This tube pulls a 5C collet into its seat in an indexing fixture, with up to 5 kN, and lets 25 mm bar pass through. In mm behind the body's front face: the collet's 1.238-20 thread enters from 3; the tube runs in a 35.5 bore to 93 and a 35.2 guide to 100.5; a disc spring of 35.2 bore, in a 46 chamber, pushes it rearward at 110; a coil spring, 37.2 inside, pushes it forward from a stop ring at 124.5, whose bore is 35.5; and an adjusting nut of 33 bore, held by an M5 set screw at 132.3, turns it from 127.3 to 137.3, just inside the fixture's rear face at 138. It moves 0.87 mm forward to open, and may be pushed back no more than 0.5 mm; coolant and chips come through with the bar, and 1,000 are made a year.

Collet thread outside the bar and spindle bore outside the thread leave a thin wall, so the tube is turned in 42CrMo4. The outside is 34.9 mm. The weakest ring is the relief behind the thread, 31.8 mm inside: 5,000 N / 162 mm² = 31 MPa. Behind it the bore is 28 mm, which passes the bar and leaves a thicker wall.

A 42 mm flange, 2 mm thick, takes the disc spring. The spring presses close to the tube, in line with a 36.5 mm shoulder behind the flange, so the flange hardly bends.

That shoulder does two more jobs. It centres the coil spring, and it ends 0.5 mm before the stop ring, whose 35.5 mm bore it cannot enter.

The rear is stepped down to 32.96 mm, so the nut seats against a shoulder. The set screw's flat is only 6 mm long, with a wall at each end, so it holds the nut both ways and stops it turning.

The part in OpenSCAD (millimetres):

```openscad
// Draw tube.

$fn = 96;

PLAY = 0.04;
RELIEF_W = 2.65;
THRUST_REAR = 107;
DISC_T = 2.5;
DISC_DISH = 0.5;
SPRING_SEAT = 124.5;
TUBE_D = 34.9;
TUBE_FRONT = 3;
TUBE_REAR = 137.3;
TUBE_BORE = 28;
TUBE_FLANGE_D = 42;
TUBE_FLANGE_T = 2;
TUBE_FLANGE = THRUST_REAR + DISC_T + DISC_DISH;
// pushed back, the tube's shoulder meets the stop ring before the nut is too far from it
// to keep its detent ball, which a spring in the nut presses into holes in that ring
TUBE_STOP_D = 36.5;
TUBE_FLOAT = 0.5;
TUBE_STOP = SPRING_SEAT - TUBE_FLOAT;
DRAW_THREAD_D = 31.45;
DRAW_THREAD_END = 23;
NUT_T = 10;
NUT_BORE = 33;
NUT_FLAT = 15.5;
NUT_FLAT_W = 6;
NUT_FRONT = TUBE_REAR - NUT_T;
NUT_MIDDLE = TUBE_REAR - NUT_T / 2;

// A turned piece, from the (diameter, station) corners of its half section.
module turned(corners) {
    rotate_extrude()
        polygon([for (c = corners) [c[0] / 2, c[1]]]);
}

// A place at that radius from the spindle's axis, with its z pointing outward.
module radial(station, angle, radius = 0) {
    translate([0, 0, station])
        rotate([0, 0, angle])
            translate([radius, 0, 0])
                rotate([0, 90, 0])
                    children();
}

seat = NUT_BORE - PLAY;
relief = DRAW_THREAD_D + 0.35;
flange_rear = TUBE_FLANGE + TUBE_FLANGE_T;

module tube() {
    difference() {
        turned([
            [DRAW_THREAD_D, TUBE_FRONT],
            [TUBE_D - 1, TUBE_FRONT],
            [TUBE_D, TUBE_FRONT + 0.5],
            [TUBE_D, TUBE_FLANGE],
            [TUBE_FLANGE_D, TUBE_FLANGE],
            [TUBE_FLANGE_D, flange_rear],
            [TUBE_STOP_D, flange_rear],
            [TUBE_STOP_D, TUBE_STOP],
            [TUBE_D, TUBE_STOP],
            [TUBE_D, NUT_FRONT],
            [seat, NUT_FRONT],
            [seat, TUBE_REAR - 0.5],
            [seat - 1, TUBE_REAR],
            [TUBE_BORE, TUBE_REAR],
            [TUBE_BORE, DRAW_THREAD_END + RELIEF_W],
            [relief, DRAW_THREAD_END + RELIEF_W],
            [relief, DRAW_THREAD_END],
            [DRAW_THREAD_D, DRAW_THREAD_END]
        ]);
        radial(NUT_MIDDLE, 180, NUT_FLAT)
            linear_extrude(TUBE_D)
                square([NUT_FLAT_W, TUBE_D], center = true);
    }
}

tube();
```
